A screw presenter stands on four posts at the side of a machine, half over the edge. Design the plate under the posts: two per machine, 120 a year, one piece for both sides.

Datum: a point on the machine's top face, 21 mm inside the cabinet's edge; x outwards, y along the edge. Two M6 threads at x -82 and two at x 1, all at y ±88, hold the plate down; each screw has a hardened washer under its head, 17 mm wide and 3 mm thick. The posts are 12 mm thick with M5 threads, at x -116 and 132, y ±111, and are screwed on from below. The plate lies flat on the machine, so nothing may stand out underneath.

At set-up the presenter must shift about 10 mm along x and 1 mm along y to bring its pickup point under a nozzle. A moving table passes at x -171, and an upright stands at y 140. On the machine's top, at x -171 and y 87, stands the head of a screw, 10.5 mm wide and 3.3 mm high. Presenter and stand weigh 7 kg; someone may lean on the outer edge with 300 N.

Adjustment is the main job, so the screws pass through slots. One slot at each side, 116 x 9 mm, takes both screws of its row. The plate can shift 13 mm outwards, and 1.5 mm either way along the edge. Inwards the slots would allow 14 mm, but the plate's edge meets the screw head at x -171 first, after 171 - 5.25 - 156 = 9.75 mm. That is still about the 10 mm needed, and leaves the edge 5 mm clear of the table.

It is cut from 10 mm 6061 plate, 312 x 256 mm, and anodised. Slid right out, it reaches 148 mm past the cabinet's edge: 300 N there gives 44.4 N m, and across the 238 mm that the slots leave that is about 11 MPa.

The post screws come from below through 5.5 mm holes, with counterbores 10 mm wide and 4 mm deep that hide their heads; 6 mm of plate remains under each post. The pattern is symmetrical about the x axis, so the same plate, turned round, serves the other side. Corners have a 20 mm radius, since people walk past them.

The model, in FreeCAD:

```python
"""Shelf."""

import FreeCAD as App
import Part
from FreeCAD import Vector

SHELF = (312, 256, 10)
STAND_R = 20
STAND_HOLES = [(x, y) for x in (-116, 132) for y in (-111, 111)]
SHELF_SLOT = (116, 9)
CLEARANCE = {3: 3.4, 4: 4.5, 5: 5.5, 6: 6.6, 8: 9}
COUNTERBORE = {3: 6.5, 4: 8, 5: 10, 8: 15}


def make_slot(x, y):
    r = SHELF_SLOT[1] / 2
    half = SHELF_SLOT[0] / 2 - r
    a = Vector(x - half, y - r, 0)
    b = Vector(x + half, y - r, 0)
    c = Vector(x + half, y + r, 0)
    d = Vector(x - half, y + r, 0)
    wire = Part.Wire([
        Part.LineSegment(a, b).toShape(),
        Part.Arc(b, Vector(x + half + r, y, 0), c).toShape(),
        Part.LineSegment(c, d).toShape(),
        Part.Arc(d, Vector(x - half - r, y, 0), a).toShape(),
    ])
    return Part.Face(wire).extrude(Vector(0, 0, SHELF[2]))


shelf = Part.makeBox(*SHELF, Vector(-SHELF[0] / 2, -SHELF[1] / 2, 0))
corners = [e for e in shelf.Edges if e.BoundBox.ZLength > SHELF[2] / 2]
shelf = shelf.makeFillet(STAND_R, corners)

for y in (-88, 88):
    shelf = shelf.cut(make_slot(-40, y))

for x, y in STAND_HOLES:
    shelf = shelf.cut(Part.makeCylinder(CLEARANCE[5] / 2, SHELF[2], Vector(x, y, 0)))
    shelf = shelf.cut(Part.makeCylinder(COUNTERBORE[5] / 2, 4, Vector(x, y, 0)))

result = shelf
Part.show(result)
```
